- Closes the top of each upright of a welded cabinet frame, holds down the roof and takes a lifting eye.
- Datum: the cabinet's two outside faces and its top.
- The upright is rolled from 1.5 mm sheet, 45 mm square over all, and ends 12 mm below the top. Its two sealing faces lie 14 mm inside the outside faces, and only a nose 11 mm square fills the outer corner. Its bore is 28 mm square and starts 15.5 mm from both outside faces.
- The roof is 1.5 mm sheet. Its corner, with a radius of 5 mm, lies 15 mm inside both outside faces and must finish level with the frame's top.
- An M12 roof screw, or a lifting eye in its place, enters 32.5 mm from both faces. The screw reaches 20 mm below the top.
- Lifting: the cabinet weighs 550 kg. If two of four slings carry it, one block sees 550 x 9.81 / 2 = 2.7 kN straight up. Slings that lean 45 degrees pull with 2.7 / cos 45 = 3.8 kN, of which 2.7 kN is sideways.
- Four per cabinet, 2,400 a year.

This block turns a thin-walled upright into a lifting point, so it needs a deep thread and a good weld. I mill it from S235, which welds readily. A casting would still need its thread cut.

The body is 45 mm square and 12 mm thick, flush with the upright's nose and inner sides. A spigot 27 mm square and 11 mm long drops into the 28 mm bore with 0.5 mm to spare on each side. It locates the block for welding, and a 1 mm chamfer leads it in.

The spigot also lengthens the thread. Below the roof's seat the body alone would leave 10.5 mm, less than the diameter of an M12. With the spigot there are 21.5 mm. At 2.7 kN straight up, the eye's thread section of 84 mm2 sees 32 MPa. Leaning slings are another matter: at 45 degrees an M12 eye to DIN 580 may carry 240 kg, and each of two would have 275 kg. So the cabinet must hang from a lifting frame that keeps all four slings upright, where the eye may carry 340 kg.

A recess 1.5 mm deep takes the roof's corner, so the sheet ends level with the frame. Its edge lies 14 mm from the outside, which leaves 1 mm round the sheet.

The model, in CadQuery:

```python
"""Head block, drawn upside down: z = 0 is the cabinet's top and z runs down; x and y run inward from the outside faces."""

import cadquery as cq

FRAME = 45
SEAT = 14
BLOCK_T, BLOCK_R = 12, 2
SPIGOT, SPIGOT_H, SPIGOT_LEAD = 27, 11, 1
ANCHOR_IN = 32.5
SHEET = 1.5


def corner_block():
    return (
        cq.Workplane("XY")
        .box(FRAME, FRAME, BLOCK_T, centered=False)
        .edges("|Z and <X and <Y")
        .fillet(BLOCK_R)
    )


def spigot():
    middle = (FRAME + SEAT) / 2
    return (
        cq.Workplane("XY", origin=(middle, middle, BLOCK_T))
        .rect(SPIGOT, SPIGOT)
        .extrude(SPIGOT_H)
        .edges("|Z")
        .fillet(3)
        .faces(">Z")
        .edges()
        .chamfer(SPIGOT_LEAD)
    )


def roof_seat():
    return (
        cq.Workplane("XY", origin=(FRAME, FRAME, 0))
        .rect(2 * (FRAME - SEAT), 2 * (FRAME - SEAT))
        .extrude(SHEET)
        .edges("|Z")
        .fillet(6)
    )


def make_foot_block():
    anchor = (
        cq.Workplane("XY")
        .center(ANCHOR_IN, ANCHOR_IN)
        .circle(12 / 2)
        .extrude(BLOCK_T + SPIGOT_H)
    )  # M12
    return corner_block().union(spigot()).cut(anchor)


result = make_foot_block().cut(roof_seat())
```
